Rubber pads on a gripper's jaws wear out and must be changed in minutes, without glue on site. Each pad therefore comes ready bonded to a carrier, which is this part.

The carrier lies flat against the inside of a jaw plate, 400 mm wide and 8 mm thick. The plate has three clearance holes for M6 in a row, at −160, −80 and +178 mm from its middle. Two such rows lie 115 mm apart, one carrier on each. The screws are M6 × 14 and come from outside the jaw. The rubber will be cut to your outline, and no screw may press into it.

Each jaw presses with 990 N on cartons that crush easily, and holds up to 40 kg between the two jaws. Make the carriers light. We need 2,400 a year.

Crushing asks for area. The carrier is 376 × 68 mm, which leaves 12 mm at each side of the jaw and 47 mm between the two rows. Two pads then press with 990 / (2 × 376 × 68) = 0.019 MPa.

The thickness comes from the screw. Of its 14 mm, 8 pass through the jaw plate, so a 6 mm carrier would take the remaining 6 and the tip would end level with the rubber. That leaves no margin: a screw may be 0.35 mm too long, and thin sheet adds to that, so a tip could press into the rubber. Each screw therefore gets an M6 washer, 1.6 mm thick, under its head, which draws the tip back by as much. Even with the longest screw, over 1 mm is then left for thin sheet. The screw keeps 4.4 mm of thread in aluminium, enough here, because the grip presses the carrier against the jaw and the screws carry only a share of the carton's weight.

The threads go right through, on the centre line, at the jaw's three spacings. The last stands 10 mm from the end. The uneven spacing means that the carrier fits one way round only.

6061-T6 sheet is laser-cut with 3 mm corners, then tapped in a jig. It stays bare, ready for bonding.

CAD program (build123d, mm):

```python
"""Pad backing."""

from collections import namedtuple
from math import hypot, radians, tan
from build123d import *

STOCK = 3
LEAD_IN = 0.8
PITCH = {3: 0.5, 4: 0.7, 5: 0.8, 6: 1, 8: 1.25, 10: 1.5, 12: 1.75, 16: 2, 20: 2.5}
TAP_DRILL = {3: 2.5, 4: 3.3, 5: 4.2, 6: 5, 8: 6.8, 10: 8.5, 12: 10.2, 16: 14, 20: 17.5}
PORT_PITCH = 1
WAYS = {"+X": Vector(1, 0, 0), "-X": Vector(-1, 0, 0), "+Y": Vector(0, 1, 0), "-Y": Vector(0, -1, 0), "+Z": Vector(0, 0, 1), "-Z": Vector(0, 0, -1)}
Cut = namedtuple("Cut", "kind way level spots d depth cored", defaults=(0, 0))


def point_of(cut, spot, deeper=0):
    place = list(spot)
    place.insert("XYZ".index(cut.way[1]), cut.level)
    return Vector(place) - WAYS[cut.way] * deeper


def mouths(cut, deeper=0):
    """A frame at each of a feature's places, with Z out of the metal."""
    return [Location(Plane(point_of(cut, spot, deeper), x_dir=WAYS["+Y" if "X" in cut.way else "+X"], z_dir=WAYS[cut.way])) for spot in cut.spots]


def spun(*profile):
    """A solid of revolution about Z from (radius, z) corners."""
    with BuildPart() as part:
        with BuildSketch(Plane.XZ):
            Polygon(*profile, align=None)
        revolve(axis=Axis.Z)
    return part.part


def ring(outside, inside, low, high):
    return spun((inside / 2, low), (outside / 2, low), (outside / 2, high), (inside / 2, high))


def room_of(cut):
    """The metal that a feature takes away, at its own origin."""
    if cut.kind == "flat":
        return Solid.make_box(*cut.d, 2 * STOCK, Plane((-cut.d[0] / 2, -cut.d[1] / 2, 0)))
    if cut.kind == "face":
        return ring(cut.d + 10, 0, 0, 2 * STOCK)
    r, floor = cut.d / 2, -cut.depth
    if cut.kind == "seat":
        return spun((0, floor), (r, floor), (r, -LEAD_IN), (r + LEAD_IN, 0), (0, 0))
    if cut.kind == "tap":
        core, drilled = TAP_DRILL[cut.d] / 2, floor - 3 * PITCH[cut.d]
        return spun((0, drilled - core * tan(radians(20))), (core, drilled), (core, floor), (r, floor), (r, 0), (0, 0))
    if cut.kind == "port" and cut.cored:
        core = (cut.d - PORT_PITCH) / 2
        return spun((0, -cut.cored), (core, -cut.cored), (core, floor), (r, floor), (r, 0), (0, 0))
    if cut.kind == "dowel":
        return spun((0, floor - 2 - r * tan(radians(20))), (r - 0.15, floor - 2), (r - 0.15, floor), (r, floor), (r, 0), (0, 0))
    return ring(cut.d, 0, floor, 0)


def machine(*cuts):
    """Takes these features out of the part that is being built."""
    if cuts:
        add([at * room for cut, room in zip(cuts, map(room_of, cuts)) for at in mouths(cut)], mode=Mode.SUBTRACT)


def outline(*corners):
    """A face from (x, y, corner radius) corners."""
    clockwise = sum(a[0] * b[1] - a[1] * b[0] for a, b in zip(corners, corners[1:] + corners[:1])) < 0
    with BuildSketch() as sketch:
        Polygon(*(corner[:2] for corner in corners[::-1 if clockwise else 1]), align=None)
        for radius in sorted({corner[2] for corner in corners} - {0}):
            vertices = sketch.vertices()
            fillet([min(vertices, key=lambda v: hypot(v.X - x, v.Y - y)) for x, y, r in corners if r == radius], radius)
    face = sketch.face()
    return face if face.normal_at().Z > 0 else -face


def oblong(x0, y0, x1, y1, radius):
    return outline((x0, y0, radius), (x1, y0, radius), (x1, y1, radius), (x0, y1, radius))


def plate(face, thickness, *cuts):
    with BuildPart() as part:
        extrude(face, thickness)
        machine(*cuts)
    return part.part


PAD_SIZE = (376, 68)
PAD_CORNER = 3
PAD_THICK = 6  # with a 1.6 mm washer under its head, an M6 x 14 ends 1.6 mm short of the rubber
PAD_SCREWS = (-160, -80, 178)
BACKING_CUTS = [Cut("thread", "+Z", PAD_THICK, [(x, 0) for x in PAD_SCREWS], 6, PAD_THICK)]


def pad_face():
    return oblong(-PAD_SIZE[0] / 2, -PAD_SIZE[1] / 2, PAD_SIZE[0] / 2, PAD_SIZE[1] / 2, PAD_CORNER)


result = plate(pad_face(), PAD_THICK, *BACKING_CUTS)
```
